- Carries two idle wheels of a drain robot and does not turn itself.
- Datum: the robot's centre line, square to the axle.
- A slit clamp, 14.5 mm bore and 12 mm wide, grips it in the middle.
- On each side a stainless collar of 12 mm bore carries the wheel. It must seat against the axle 6.05 mm from the datum and is clamped by an M12 × 1.25 nut, 10.8 mm high, whose inner face is at 47.5 mm. Nut torque is 5 N m.
- The tyres' outer faces are 50 mm from the datum. Either may take a knock of 500 N there.
- Weight on these wheels costs the driven ones their grip.
- Wet, gritty sewage. Yearly need: 200.

Weight matters more here than stiffness, so the axle is turned from 6061 aluminium: 39 g, where steel would be 115 g.

The middle is 14.47 mm in diameter and 12.1 mm long. It slides into the clamp and stands 0.05 mm out at each side, so the collars seat on the axle and not on the clamp. The 1.25 mm step takes the nuts' pull.

From there the axle is 11.97 mm, a hand fit in the collars. The worst section is beside the step: 500 N × 44 mm / 168 mm³ = 131 MPa, about half the yield of 6061-T6.

The thread is 16 mm long and starts 2.5 mm inboard of the nut's face, so the nut clamps before it runs out of thread. With 122 mm overall, 2.7 mm stands beyond each nut. Black anodising separates the aluminium from the stainless collars.

CAD program (CadQuery, mm):

```python
"""Front axle. Stands still in the axle clamp. It is of aluminium, to keep weight off the idle wheels."""

import cadquery as cq

SLIP = 0.03  # comes off a shaft or spigot that is pushed in by hand
AXLE_D, AXLE_LENGTH = 12, 122
AXLE_CHAMFER = 0.8
AXLE_SHOULDER_D = 14.5
CLAMP_WIDTH = 12
CLAMP_FLOAT = 0.05  # the axle's shoulder stands this far out of the ring at each side

FRONT_SHOULDER_Y = CLAMP_WIDTH / 2 + CLAMP_FLOAT

# A shoulder; the rest is a slip fit, threaded at the ends.
shoulder = cq.Workplane("XY").circle((AXLE_SHOULDER_D - SLIP) / 2).extrude(FRONT_SHOULDER_Y, both=True)
axle = (
    cq.Workplane("XY")
    .circle((AXLE_D - SLIP) / 2)
    .extrude(AXLE_LENGTH / 2, both=True)
    .faces("<Z or >Z")
    .edges()
    .chamfer(AXLE_CHAMFER)
    .union(shoulder)
)

result = axle
```
